The tail of an underwater thruster is a streamlined cover that also houses its oil compensator. Heights in mm above the end plate's face.
- Plate: 127 across, recess 74 across and 4.4 deep. The cover clamps a rubber rim there, 3.1 thick, to 2.4.
- Four M5 screws on radius 45, on the diagonals.
- Fill coupling: 14 across, 29.5 high, 45 above the centre; it must stay within reach.
- Rolling diaphragm: runs in a 62 bore; its fold rises to 16 at most and must touch no edge.
- Piston: 54 across; its skirt stops at 28. An 11.8 stem needs guiding; a 15 mm washer on it stops at 27.5, and its end must be visible.
- Spring: 44 across, 38 inside, up to 110 N, seated at 42.
- The sea must reach the piston freely.
- 300 a year.

Everything inside is concentric, so this is a turned piece. Black acetal needs no coating in seawater and gives the stem a bearing of its own.

Outside, it tapers from 122 mm to 59 mm over 45.5 mm, above a 2 mm rim. A 2 mm pilot on the base enters the plate's recess and leaves 2.4 mm for the rubber rim. The 62 mm bore ends at 28 as the piston's stop, and a 46 mm room runs on to 42 for the spring. In its middle a boss guides the stem in a 12 mm hole. A 20 mm hole from the tip ends at 27.5, stops the washer and shows the stem.

Four 5 mm slots let the sea in. Their floors lie at 16 in the outer wall but step up to 18.5 inside, so the diaphragm's fold never meets a slot.

The screws sit in milled pockets with 16 mm of plastic beneath. A 15 mm hole leaves the coupling open to the dealer.

The model, in CadQuery:

```python
"""Cone. z = 0 on the base, which lies on the end plate; the tip is at +z and y is up."""

import cadquery as cq

CONE_D, CONE_RIM, CONE_L, CONE_TIP_D, CONE_TIP_R, CONE_HOLE = 122, 2, 47.5, 59, 5, 20
CONE_SCREW_R, POCKET_W, POCKET_FLOOR = 45, 15, 16
WATER_SLOTS, SLOT_W, SLOT_START = 4, 5, 18
SLOT_STEP_R, SLOT_STEP = 45, 2.5  # the slots' floors step up inside the wall
COUPLING_HOLE = 15
LAND_W, LAND_Z = 8, 12.5  # cuts back the knife edge where the coupling's hole runs out
CYLINDER_D = 62
CYLINDER_L = 28
BLADDER_RIM_D = 74
CONE_PILOT_L = 2
SPRING_ROOM_D, SPRING_SEAT, GUIDE_D, GUIDE_END, GUIDE_HOLE, GUIDE_STOP = 46, 42, 27, 16, 12, 27.5  # from the cone's base
STRUTS = 4
DIAGONALS = [45 + 360 * k / STRUTS for k in range(STRUTS)]  # angles of the cone's four screws; the thruster's four struts stand at the same angles
LOOSE = 0.2
EDGE = 0.5
CLEARANCE = {3: 3.2, 4: 4.5, 5: 5.5, 6: 6.4}


def cylinder(d, a, b):
    """A round about z, of diameter d, from height a to height b."""
    return cq.Workplane("XY", origin=(0, 0, a)).circle(d / 2).extrude(b - a)


pilot = BLADDER_RIM_D - LOOSE
cone = (
    cq.Workplane("XZ")
    .polyline([(0, 0), (CONE_D / 2, 0), (CONE_D / 2, CONE_RIM), (CONE_TIP_D / 2, CONE_L), (0, CONE_L)])
    .close()
    .revolve(360, (0, 0), (0, 1))
    .faces(">Z").edges().fillet(CONE_TIP_R)
    .union(cylinder(pilot, -CONE_PILOT_L, 0))
    .cut(cylinder(CYLINDER_D, -CONE_PILOT_L, CYLINDER_L))
    .cut(cylinder(SPRING_ROOM_D, 0, SPRING_SEAT))
    .union(cylinder(GUIDE_D, GUIDE_END, SPRING_SEAT))
    .faces(">Z").workplane()
    .cboreHole(GUIDE_HOLE, CONE_HOLE, CONE_L - GUIDE_STOP)
)

cone = cone.faces("<Z").edges().chamfer(EDGE)
cone = cone.edges(
    cq.selectors.BoxSelector(
        (-GUIDE_HOLE / 2 - EDGE, -GUIDE_HOLE / 2 - EDGE, GUIDE_END - EDGE),
        (GUIDE_HOLE / 2 + EDGE, GUIDE_HOLE / 2 + EDGE, GUIDE_END + EDGE),
        boundingbox=True,
    )
).chamfer(EDGE)

cone = cone.cut(
    cq.Workplane("XY", origin=(0, 0, POCKET_FLOOR))
    .polarArray(CONE_SCREW_R + POCKET_W, DIAGONALS[0], 360, 4)
    .slot2D(3 * POCKET_W, POCKET_W)
    .extrude(CONE_L)
)
for start, floor in ((SLOT_START, POCKET_FLOOR + SLOT_STEP), (SLOT_STEP_R, POCKET_FLOOR)):
    cone = cone.cut(
        cq.Workplane("XY", origin=(0, 0, floor))
        .polarArray(start + CONE_D / 4, 0, 360, WATER_SLOTS)
        .slot2D(CONE_D / 2, SLOT_W)
        .extrude(CONE_L)
    )

cone = (
    cone
    .cut(
        cq.Workplane("XY")
        .polarArray(CONE_SCREW_R, DIAGONALS[0], 360, 4)
        .circle(CLEARANCE[5] / 2)
        .extrude(CONE_L)
    )
    .cut(cq.Workplane("XY").center(0, CONE_SCREW_R).circle(COUPLING_HOLE / 2).extrude(CONE_L))
    .cut(
        cq.Workplane("XY", origin=(0, CONE_SCREW_R + COUPLING_HOLE / 2, LAND_Z))
        .box(LAND_W, COUPLING_HOLE / 2, CONE_L, centered=(True, True, False))
    )
)

result = cone
```
